This shaft turns two 70 g impellers in a bioreactor at up to 1,250 rpm and 0.5 N m, hung only from two bearings above the lid; 300 are made a year. In heights from the lid's top face, the 12 mm bearings sit at 17 to 25 and 54 to 62 mm with a loose spacer between and a 9 mm DIN 6799 clip above, a 12 mm lip seal runs at 75 to 78, and a coupling of 10 mm bore stands at 80 to 105, with a 3 x 3 x 14 mm key from 81 and an M4 end screw whose washer fills the top 3.5 mm. Below, a face seal's O-ring for a 14 mm shaft slides up from the lower end to -17, a loose 3 mm cross pin sits at -37, and the 12 mm high hubs, of 14 mm bore, lock at -222 and -307, the lower one adjustable 13 mm downward, in culture and 121 °C steam.

Whirling decides the thickness, because the lower impeller hangs 328 mm below the lower bearing. At 14 mm the shaft's stiffness there is about 26 N/mm, with some 0.2 kg of effective mass: √(26,000 / 0.20) = 360 rad/s, or 3,400 rpm. That is 2.7 times top speed. Torque matters little.

The step from 14 to 12 mm is the lower bearing's shoulder. The journals are ground to 12.01 mm for a light press. Between them the shaft drops to 11.7 mm, so the lower bearing is not pressed all the way down.

A 10 mm stub with a keyway carries the coupling. It stops at 101.5 mm, where the washer lands, and is tapped M4.

The seal's O-ring must pass the cross hole, so both its mouths are countersunk to 5 mm. A 1.5 mm taper at the lower end leads the ring on. That end lies at -330, over 3 mm below the hub's lowest setting. The 316L is turned from bar.

The part in CadQuery (millimetres):

```python
"""Shaft."""

import cadquery as cq

EDGE = 0.5
PLAY = 0.1  # of the cross pin in its hole, and between the upper bearing and the clip
BEARING = (12, 28, 8)
BEARING_Z = (17, 54)
CLIP_GROOVE_D = 9
CLIP_T = 1.1
WAVE_Z = BEARING_Z[1] + BEARING[2]
CLIP_Z = WAVE_Z + PLAY
CLIP_TOP_Z = CLIP_Z + CLIP_T + 0.05
SHAFT_D, SHAFT_PLAY, SHAFT_END_Z, SHAFT_LEAD = 14, 0.04, -330, 1.5
JOURNAL_D, SHANK_D, STUB_D = 12.01, 11.95, 10
RELIEVED_D, SHANK_END_D, RAMP = 11.7, 11.2, 1  # between the journals; ramps lead the bearings and the lip seal on
KEY_W = 3
KEY_L = 14
KEY_Z = 81
KEYWAY_FLOOR = 3.2
COUPLING_Z = 80
COUPLING_H = 25
WASHER_T = 3.5
END_SCREW = (4, 0.7)
END_TAPPED = 11
END_DRILLED = 14
M4_CORE = 3.3
SHAFT_TOP_Z = COUPLING_Z + COUPLING_H - WASHER_T
SEAL_Z = -13
CARBON_PROUD = 2
CARRIER_HEAD = 4.5
COLLAR_H = 4
SPRING_L = 15
PIN_D = 3
PIN_HOLE, PIN_MOUTH, PIN_MOUTH_ANGLE = PIN_D + PLAY, 5, 120  # the shaft's O-ring passes over the countersunk mouths
CARRIER_Z = SEAL_Z - CARBON_PROUD
SPRING_Z = CARRIER_Z - CARRIER_HEAD - SPRING_L
COLLAR_Z = SPRING_Z - COLLAR_H
PIN_Z = COLLAR_Z + PIN_D / 2


def make_key():
    return (
        cq.Workplane("YZ", origin=(KEYWAY_FLOOR, 0, KEY_Z + KEY_L / 2))
        .slot2D(KEY_L, KEY_W, 90)
        .extrude(KEY_W)
    )


r, journal, relieved, shank, stub = (SHAFT_D - SHAFT_PLAY) / 2, JOURNAL_D / 2, RELIEVED_D / 2, SHANK_D / 2, (STUB_D - SHAFT_PLAY) / 2
low, high = BEARING_Z[0] + BEARING[2] + RAMP, BEARING_Z[1] - RAMP
wet = [(0, SHAFT_END_Z), (r - EDGE, SHAFT_END_Z), (r, SHAFT_END_Z + SHAFT_LEAD), (r, BEARING_Z[0])]
journals = [(journal, BEARING_Z[0]), (journal, low), (relieved, low + RAMP), (relieved, high - RAMP), (journal, high), (journal, CLIP_Z - EDGE), (relieved, CLIP_Z)]
top = [(CLIP_GROOVE_D / 2, CLIP_Z), (CLIP_GROOVE_D / 2, CLIP_TOP_Z), (shank, CLIP_TOP_Z), (shank, COUPLING_Z - RAMP), (SHANK_END_D / 2, COUPLING_Z),
       (stub, COUPLING_Z), (stub, SHAFT_TOP_Z - EDGE), (stub - EDGE, SHAFT_TOP_Z), (0, SHAFT_TOP_Z)]

shaft = (
    cq.Workplane("XZ")
    .polyline(wet + journals + top)
    .close()
    .revolve(360, (0, 0, 0), (0, 1, 0))
    .faces(">Z").workplane().hole(END_SCREW[0], END_TAPPED)
    .faces(">Z").workplane().hole(M4_CORE, END_DRILLED)
    .cut(make_key())
)
for side in (1, -1):
    mouth = cq.Plane(origin=(side * r, 0, PIN_Z), xDir=(0, side, 0), normal=(side, 0, 0))
    shaft = (
        shaft.copyWorkplane(cq.Workplane(mouth))
        .pushPoints([(0, 0)])
        .cskHole(PIN_HOLE, PIN_MOUTH, PIN_MOUTH_ANGLE, depth=r)
    )

result = shaft
```
